- Lowest plate of a drone's hub. It closes four arm roots from below and carries the fibre canister's saddle.
- Datum: hub centre, +y forward.
- Arms: 30 mm wide at the root, at 42.5° to the x axis, fore and aft. Each has M4 bolts at radii 48 and 76 mm.
- A 3 mm plate lies above the 8 mm thick arms and shares their load.
- Circuit boards above: four M3 screws on a 30.5 mm square.
- Saddle below: M3 bolts at (±26, 0) and (±26, −96).
- Worst load: a hard landing on one leg brings 39 N m into one arm at radius 90.
- Every gram shortens the flight.
- Dry, dusty air, 0 to 40 °C.
- 2,000 a year.

The plate has to reach every bolt and weigh little. I take the landing moment as a couple between the two plates, whose middles are 11 mm apart: 39 / 0.011 = 3.5 kN. A 30 mm lobe of 3 mm plate, less its 4.5 mm bolt hole, has 76.5 mm², so it sees 46 MPa. 6061-T6 carries that easily.

The outline follows the load. Four round-ended lobes run out to radius 90 under the arms from a 92 mm hub disc, and a 62 mm wide tail reaches y = −110 to take the rear saddle bolts. Two windows, one 22 mm round and one 28 × 48 mm, remove metal between the bolt rows.

It is routed from plate and anodised black. The inside corners have 6 mm radii, which a 5 mm cutter follows, and they also ease the stress where lobes meet hub. All holes are plain clearance holes for through bolts.

CAD program (CadQuery, mm):

```python
"""Bottom plate."""

import math
import cadquery as cq

CLEARANCE = {2: 2.2, 3: 3.4, 4: 4.5}
ARM_ANGLE = 42.5
ARM_ROOT_W = 30
ARM_BOLTS = (48, 76)
PLATE_T = 3
LOBE_END, TAIL_Y, TAIL_W, HUB_R = 90, -110, 62, 46
LOCK_HOLE = 22
STACK = 30.5  # board stack, M3 on 30.5 square
PLATE_CORNER = 5
PLATE_BLEND = 6
BELLY_WINDOW = (28, 48)
BELLY_WINDOW_Y = -74
ARM_TURNS = (180 + ARM_ANGLE, -ARM_ANGLE, ARM_ANGLE, 180 - ARM_ANGLE)  # rear left, rear right, front right, front left
SADDLE_BOLT_X = 26
SADDLE_BOLT_YS = (-96, 0)


def polar(r, angle):
    return r * math.cos(math.radians(angle)), r * math.sin(math.radians(angle))


def both_sides(points):
    """The points and their mirror images across x = 0."""
    return [(side * x, y) for x, y in points for side in (-1, 1)]


def inside_corner(edge):
    """The sharp inside corners: lobes against the hub, and rear lobes against the tail."""
    c = edge.Center()
    on_hub = abs(math.hypot(c.x, c.y) - HUB_R) < 0.01 and abs(c.y) > 1
    on_tail = abs(abs(c.x) - TAIL_W / 2) < 0.01 and TAIL_Y / 2 < c.y < 0
    return on_hub or on_tail


STACK_HOLES = both_sides([(STACK / 2, -STACK / 2), (STACK / 2, STACK / 2)])
SADDLE_HOLES = both_sides([(SADDLE_BOLT_X, y) for y in SADDLE_BOLT_YS])
ROOT_HOLES = [polar(r, turn) for turn in ARM_TURNS for r in ARM_BOLTS]

# four lobes along the arm roots, and the tail
plate = cq.Workplane("XY").circle(HUB_R).extrude(PLATE_T)
lobe = cq.Workplane("XY").center(LOBE_END / 2, 0).slot2D(LOBE_END, ARM_ROOT_W).extrude(PLATE_T)
for turn in ARM_TURNS:
    plate = plate.union(lobe.rotate((0, 0, 0), (0, 0, 1), turn))
tail = (
    cq.Workplane("XY")
    .center(0, TAIL_Y / 2)
    .rect(TAIL_W, -TAIL_Y)
    .extrude(PLATE_T)
    .edges("|Z")
    .fillet(PLATE_CORNER)
)
plate = plate.union(tail)
plate = plate.edges("|Z").filter(inside_corner).fillet(PLATE_BLEND)

# lightening windows
belly_window = (
    cq.Workplane("XY")
    .center(0, BELLY_WINDOW_Y)
    .rect(*BELLY_WINDOW)
    .extrude(PLATE_T)
    .edges("|Z")
    .fillet(PLATE_BLEND)
)
plate = plate.cut(belly_window)

result = (
    plate.faces(">Z")
    .workplane(origin=(0, 0, 0))
    .hole(LOCK_HOLE)
    .pushPoints(ROOT_HOLES)
    .hole(CLEARANCE[4])
    .pushPoints(STACK_HOLES + SADDLE_HOLES)
    .hole(CLEARANCE[3])
)
```
